Tyre for the free-swivelling front wheels of a 7.5 kg garden robot; 20,000 a year, two on each machine.

The hub is plastic: 48 mm across at its middle, tapering to 47.4 at its faces, which lie 14.5 mm either side of the middle plane. Caps 48 mm across sit on those faces. The axle runs 38 mm above the ground, and the bent rod that holds it passes 24 mm from the middle plane on one side. A wheel may carry 30 N when the other one hangs over a dip.

It rolls at 0.35 m/s on grass, soil and paving, in sun and frost, and swings right round whenever the robot reverses. It should do that without tearing the turf. Nothing but the tyre itself should be needed to keep it on the hub.

Turning on the spot is what harms turf, so the tread is crowned: 38 mm radius in the middle, falling away to rounded shoulders. On firm ground it touches only near the centre and twists easily. On soft ground the full 32 mm width comes into play and keeps it from sinking.

EPDM rubber stands sun and frost. The section is solid, about 14.5 mm thick at the middle, so there is no air to lose.

The bore is 0.55 mm smaller in radius than the hub and follows its taper, so the tyre is stretched on and grips. As the hub is widest at its middle, this also keeps the tyre from creeping sideways. Beyond each hub face the bore opens to 48.8 mm and so clears the caps.

Thirty-two grooves, 1.4 mm wide and about 1 mm deep, run out to each shoulder in turn. They are shallow enough to leave the two mould halves, which part at the middle.

The part in FreeCAD (millimetres):

```python
"""Caster tyre."""

import math

import FreeCAD as App
import Part
from FreeCAD import Vector

CASTER_R = 38
CASTER_W = 32
CASTER_HUB_R = 24
CASTER_FACE = 14.5


def half_section(points, y=0):
    """The (radius, height) section of a round piece."""
    corners = [Vector(r, y, z) for r, z in points]
    return Part.Face(Part.makePolygon(corners + corners[:1]))


def make_caster_tyre():
    half, shoulder, inner, lip = CASTER_W / 2, CASTER_R - 4.5, CASTER_HUB_R - 0.55, CASTER_HUB_R + 0.4  # it is stretched onto its hub

    # the tread arc runs through both shoulders, which are rounded off
    fillet_r = 8
    rise = CASTER_R - shoulder
    tread_r = (half ** 2 + rise ** 2) / (2 * rise)
    tread_x = CASTER_R - tread_r
    fillet_z = half - fillet_r
    fillet_x = tread_x + math.sqrt((tread_r - fillet_r) ** 2 - fillet_z ** 2)
    angle = math.atan2(fillet_z, fillet_x - tread_x)
    middle = (angle + math.pi / 2) / 2
    end_x, end_z = tread_x + tread_r * math.cos(angle), tread_r * math.sin(angle)
    mid_x, mid_z = fillet_x + fillet_r * math.cos(middle), fillet_z + fillet_r * math.sin(middle)

    line = [(fillet_x, -half), (lip, -half), (lip, -CASTER_FACE), (inner - 0.3, -CASTER_FACE), (inner, 0),
            (inner - 0.3, CASTER_FACE), (lip, CASTER_FACE), (lip, half), (fillet_x, half)]
    edges = Part.makePolygon([Vector(r, 0, z) for r, z in line]).Edges
    edges += [
        Part.Arc(Vector(fillet_x, 0, half), Vector(mid_x, 0, mid_z), Vector(end_x, 0, end_z)).toShape(),
        Part.Arc(Vector(end_x, 0, end_z), Vector(CASTER_R, 0, 0), Vector(end_x, 0, -end_z)).toShape(),
        Part.Arc(Vector(end_x, 0, -end_z), Vector(mid_x, 0, -mid_z), Vector(fillet_x, 0, -half)).toShape(),
    ]
    section = Part.Face(Part.Wire(edges))
    tyre = section.revolve(Vector(0, 0, 0), Vector(0, 0, 1), 360)

    grooves = []
    for k in range(32):  # shallow grooves run out to each shoulder in turn
        side = 1 if k % 2 else -1
        line = [(CASTER_R + 0.6, side * 0.5), (CASTER_R - 0.8, side * 1.5), (CASTER_R - 1.7, side * 7), (CASTER_R - 3.7, side * 12.5), (CASTER_R + 0.6, side * 14)]
        groove = half_section(line, -0.7).extrude(Vector(0, 1.4, 0))
        groove.rotate(Vector(0, 0, 0), Vector(0, 0, 1), 360 * k / 32)
        grooves.append(groove)
    return tyre.cut(grooves)


result = make_caster_tyre()
Part.show(result)
```
